- Joins two folding blades to a drone motor. Datum: motor top face, on the rotor axis.
- The motor offers a centring head, 15.95 mm across and 3 mm high, and four M4 threads on a 22 mm square.
- Blade pivots are 40 mm either side of the axis. Each blade root is 24 mm across and 6 mm thick, lies between two 1 mm washers under a 2 mm spring, and turns on a 7.96 mm steel sleeve held by an M5 screw.
- A 3 mm strap ties the sleeves' tops together and takes M3 screws 23 mm either side of the axis.
- The blades fold to either side and must not swing much past square.
- At 3,840 rpm each blade pulls outward with 1.4 kN; the pair lifts 133 N and takes 5 N m.
- Outdoors, sprayed with chemicals. 2,000 a year.

Balance and blade pull set this part. I mill it from 7075 bar and cut the 16 mm centring bore and both sleeve seats in one set-up, so the two pivots stand equally far from the axis.

It is a bar 102 mm long and 22 mm wide, with a 32 mm square flange in the middle. The flange is 5 mm thick. Beside the bore it keeps 16 x 5 mm of section. The blades pull 9.5 mm above its middle, between flange and strap, so the strap takes more than half. The flange's 0.6 kN gives 8 MPa.

The ends are 8 mm high. Each has an M5 thread and an 8 mm seat, 1.5 mm deep, which holds the sleeve's foot against side pull. Between flange and pivot a post rises 10 mm above the blade's seat: root, washers and spring exactly. It carries the strap, and its outer face, 27.8 mm from the axis, clears the round root by 0.2 mm and stops the blade about 93° either way.

The model, in FreeCAD:

```python
"""Prop hub."""

import math

import FreeCAD as App
import Part
from FreeCAD import Vector

PITCH = {3: 0.5, 4: 0.7, 5: 0.8, 6: 1}
CLEAR = {3: 3.4, 4: 4.5, 5: 5.5, 6: 6.6}
LEAD_IN = 0.5
SHAFT_HEAD_D = 16
PIVOT_X, HUB_H, HUB_FLANGE, HUB_FLANGE_T, HUB_SQUARE, HUB_ARM_W = 40, 8, 32, 5, 22, 22
POST_X = (18, 27.8)
POST_SCREW_X = 23
POST_THREAD = 7
PIVOT_D = 8
PIVOT_SINK = 1.5
WASHER_T = 1
WAVE_GAP = 2
ROOT_T = 6
POST_H = 2 * WASHER_T + ROOT_T + WAVE_GAP


def rod(d, z0, z1, x=0, y=0):
    return Part.makeCylinder(d / 2, z1 - z0, Vector(x, y, z0))


def slab(x0, x1, y0, y1, z0, z1):
    corner = Vector(min(x0, x1), min(y0, y1), min(z0, z1))
    return Part.makeBox(abs(x1 - x0), abs(y1 - y0), abs(z1 - z0), corner)


def blind_thread(size, depth, x, y, z):
    """A tapped hole down from z, drilled two pitches deeper."""
    return [
        rod(size, z - depth, z, x, y),
        rod(size - PITCH[size], z - depth - 2 * PITCH[size], z, x, y),
    ]


def mouth(d, size=LEAD_IN):
    """The lead-in of a bore that goes up from z = 0."""
    return Part.makeCone(d / 2 + size, d / 2, size)


def corners(w, h):
    return [(sx * w / 2, sy * h / 2) for sx, sy in ((1, 1), (-1, 1), (-1, -1), (1, -1))]


def hub_plan():
    corner_r, fillet_r = 5, 3
    half, arm = HUB_FLANGE / 2, HUB_ARM_W / 2
    c = half - corner_r  # centre of the flange's corner arc, in x and y

    # The fillet touches the corner arc and the side of the arm
    fy = arm + fillet_r
    fx = c + math.sqrt((corner_r + fillet_r) ** 2 - (fy - c) ** 2)
    a = math.atan2(fy - c, fx - c)
    corner_mid = (a + math.pi / 2) / 2
    fillet_mid = (a + math.pi + 1.5 * math.pi) / 2

    def quarter(sx, sy):
        """The edges from the flange's flat side out to the end of the arm."""
        p0 = Vector(sx * c, sy * half, 0)
        p1 = Vector(sx * (c + corner_r * math.cos(corner_mid)), sy * (c + corner_r * math.sin(corner_mid)), 0)
        p2 = Vector(sx * (c + corner_r * math.cos(a)), sy * (c + corner_r * math.sin(a)), 0)
        p3 = Vector(sx * (fx + fillet_r * math.cos(fillet_mid)), sy * (fy + fillet_r * math.sin(fillet_mid)), 0)
        p4 = Vector(sx * fx, sy * arm, 0)
        p5 = Vector(sx * PIVOT_X, sy * arm, 0)
        return [
            Part.Arc(p0, p1, p2).toShape(),
            Part.Arc(p2, p3, p4).toShape(),
            Part.LineSegment(p4, p5).toShape(),
        ]

    edges = []
    for side in (1, -1):
        edges += quarter(side, side)
        edges.append(
            Part.Arc(
                Vector(side * PIVOT_X, side * arm, 0),
                Vector(side * (PIVOT_X + arm), 0, 0),
                Vector(side * PIVOT_X, -side * arm, 0),
            ).toShape()
        )
        edges += reversed(quarter(side, -side))
        edges.append(
            Part.LineSegment(Vector(side * c, -side * half, 0), Vector(-side * c, -side * half, 0)).toShape()
        )
    return Part.Face(Part.Wire(edges))


def make_prop_hub():
    top = HUB_H + POST_H
    hub = hub_plan().extrude(Vector(0, 0, top))
    cuts = [slab(-POST_X[0], POST_X[0], -HUB_FLANGE, HUB_FLANGE, HUB_FLANGE_T, top)]
    for side in (-1, 1):
        cuts.append(slab(side * POST_X[1], side * 2 * PIVOT_X, -HUB_FLANGE, HUB_FLANGE, HUB_H, top))
    cuts.append(rod(SHAFT_HEAD_D, 0, top))
    cuts.append(mouth(SHAFT_HEAD_D))
    for x, y in corners(HUB_SQUARE, HUB_SQUARE):
        cuts.append(rod(CLEAR[4], 0, top, x, y))
    for side in (-1, 1):
        cuts.append(rod(5, 0, HUB_H, side * PIVOT_X))
        cuts.append(rod(PIVOT_D, HUB_H - PIVOT_SINK, HUB_H, side * PIVOT_X))
    for side in (-1, 1):
        cuts += blind_thread(3, POST_THREAD, side * POST_SCREW_X, 0, top)
    for tool in cuts:
        hub = hub.cut(tool)
    return hub.removeSplitter()


result = make_prop_hub()
Part.show(result)
```
